- Protects a planetary camera and two sensors from dust and stray sunlight until the encounter, then swings away once, by 150°.
- Coordinates on the instrument plate's outer face: x down, y across, z along the view. The plate is 5 mm thick and reaches y = ±84; side brackets reach ±88.
- Hinge: a 4 mm rod along y at x = 112, z = −112.
- Stop: a second 4 mm rod, carried by the cover at x = 120, z = −126, meets the brackets when open.
- Latch: a 4 mm pin at x = −46, z = 9 comes out through the +y side as far as y = 93.
- To be covered: openings and nuts between x = −34 and 68. The latch's body stands up to z = 16.
- The opening spring gives only 0.07 N m, in free flight.
- Launch at 6 g. 4 a year.

A weak spring and a distant hinge call for a light, one-piece cover. I cut it from 1.5 mm 5052-H32 and fold it into a shallow pan: two side walls, and two end lips at 45°.

The walls stand at y = ±88.5 inside, which leaves 0.5 mm to the brackets. They run back past the plate's edge, so light from the side meets metal. Each continues as a cranked arm 16 mm wide to the hinge, so arm and pan are one blank with no joint.

The top is at z = 19.5, and its inside clears the latch's body by 2 mm. The lips come down to about 3 mm from the plate, and the corners are open, so this is a shade and not a seal.

A short heel beyond the hinge takes the stop rod in a close hole for bonding. The hinge holes have 0.3 mm of play, and the latch's hole is in the +y wall only.

The model, in build123d:

```python
"""Science cover."""

import functools
import math
from build123d import *

GLUE = 0.1  # bond line on the diameter of a round seat
PLATFORM_W = 168
COVER_AXIS = (112, -112)
COVER_T = 1.5
COVER_TOP = 19.5
COVER_X = (-80, 72)
COVER_LIP = 15
COVER_ARM = 16
COVER_CRANK = (64, 6)
COVER_SIDE = ((-88, 2), (-56, -24), (10, -30), (60, -24))  # the edge of its side walls
COVER_ROD = 4
COVER_HEEL = (16, 150)
COVER_BRACKET_T = 4
COVER_PLAY = 0.5
LATCH_X = -46
LATCH_Z = 9
LATCH_PIN = 4
ADD = Mode.ADD
CUT = Mode.SUBTRACT
PLANES = {"X": Plane.YZ, "Y": Plane.XZ, "Z": Plane.XY}
piece = functools.cache


def polar(r, degrees):
    return r * math.cos(math.radians(degrees)), r * math.sin(math.radians(degrees))


def both(v):
    return -v, v


def outline(points, r=0):
    """A polygon with corners of radius r."""
    if sum(a[0] * b[1] - a[1] * b[0] for a, b in zip(points, [*points[1:], points[0]])) < 0:
        points = points[::-1]
    with BuildSketch() as shape:
        Polygon(*points, align=None)
        if r:
            fillet(shape.vertices(), r)
    return shape.sketch


def discs(d, at=((0, 0),)):
    with BuildSketch() as shape:
        with Locations(*at):
            Circle(d / 2)
    return shape.sketch


def push(sketch, span, axis="Z", mode=ADD):
    """Extrudes a sketch over a span of an axis. Its coordinates are (y, z) for X, (x, z) for Y and (x, y) for Z."""
    low, high = sorted(-v if axis == "Y" else v for v in span)
    base = PLANES[axis].offset(low)
    extrude([base * face for face in sketch.faces()], high - low, dir=base.z_dir, mode=mode)


def rod(d, span, at=((0, 0),), axis="Z", mode=ADD):
    push(discs(d, at), span, axis, mode)


def bore(d, span, at=((0, 0),), axis="Z"):
    rod(d, span, at, axis, CUT)


def strip(path, t, r):
    """The section of a bent sheet, from the corners of its middle line and the inside radius."""
    points, sides = [Vector(*p) for p in path], []
    ways = [(b - a).normalized() for a, b in zip(points, points[1:])]
    with BuildSketch() as section:
        with BuildLine():
            for side in (1, -1):
                shift = [Vector(-w.Y, w.X) * (side * t / 2) for w in ways]
                here = points[0] + shift[0]
                sides.append([here])
                for k, (u, v) in enumerate(zip(ways, ways[1:])):
                    hand = math.copysign(1, u.cross(v).Z)
                    back = (r + t / 2) * math.tan(math.radians(u.get_angle(v)) / 2)
                    start, end = points[k + 1] - u * back + shift[k], points[k + 1] + v * back + shift[k + 1]
                    Line(here, start)
                    RadiusArc(start, end, -hand * (r + t / 2 - hand * side * t / 2))
                    here = end
                Line(here, points[-1] + shift[-1])
                sides[-1].append(points[-1] + shift[-1])
            for a, b in zip(*sides):
                Line(a, b)
        make_face()
    return section.sketch


def channel(width, leg, t, r):
    """A bent channel's section: the back's outside lies on the first axis."""
    w = (width - t) / 2
    return strip([(-w, leg), (-w, t / 2), (w, t / 2), (w, leg)], t, r)


def bar(a, b, width):
    """A strip with round ends, about two points."""
    with BuildSketch() as shape:
        SlotCenterPoint((Vector(*a) + Vector(*b)) / 2, b, width)
    return shape.sketch


def spot(x=0.0, y=0.0, z=0.0, up=(0, 0, 1), along=None):
    """A place whose z points along up."""
    return Location(Plane((x, y, z), x_dir=along, z_dir=up))


def point(place, x=0.0, y=0.0, z=0.0):
    return (place * Pos(x, y, z)).position


COVER_W = PLATFORM_W + 2 * (COVER_BRACKET_T + COVER_PLAY + COVER_T)
COVER_HINGE = spot(COVER_AXIS[0], 0, COVER_AXIS[1], (0, 1, 0), (0, 0, 1))  # x along the sight line, y down the face; the cover opens anticlockwise


@piece
def make_science_cover():
    """A shallow pan on two cranked arms, which run outside the side brackets to the hinge. In the face's coordinates."""
    (far, near), level, heel = COVER_X, COVER_TOP - COVER_T / 2, point(COVER_HINGE, *polar(*COVER_HEEL))
    flat, edge, heel = (far + 3, near - 3), COVER_TOP - 3 * COVER_T, (heel.X, heel.Z)
    with BuildPart() as part:
        push(strip([(far - COVER_LIP, level - COVER_LIP), (far, level), (near, level), (near + COVER_LIP, level - COVER_LIP)], COVER_T, COVER_T), both(COVER_W / 2 - 3 * COVER_T), "Y")
        push(Pos(0, COVER_TOP) * Rot(0, 0, 180) * channel(COVER_W, COVER_ARM, COVER_T, COVER_T), flat, "X")
        with BuildSketch() as side:
            add(outline([*[(x, edge) for x in flat[::-1]], *COVER_SIDE], 3))
            add(bar(COVER_AXIS, COVER_CRANK, COVER_ARM))
            add(bar(COVER_AXIS, heel, 3 * COVER_ROD))
        for s in (1, -1):
            push(side.sketch, (s * COVER_W / 2, s * (COVER_W / 2 - COVER_T)), "Y")
        bore(COVER_ROD + 0.3, both(COVER_W), [COVER_AXIS], "Y")
        bore(COVER_ROD + GLUE, both(COVER_W), [heel], "Y")
        bore(LATCH_PIN + 0.3, (0, COVER_W), [(LATCH_X, LATCH_Z)], "Y")
    return part.part


result = make_science_cover()
```
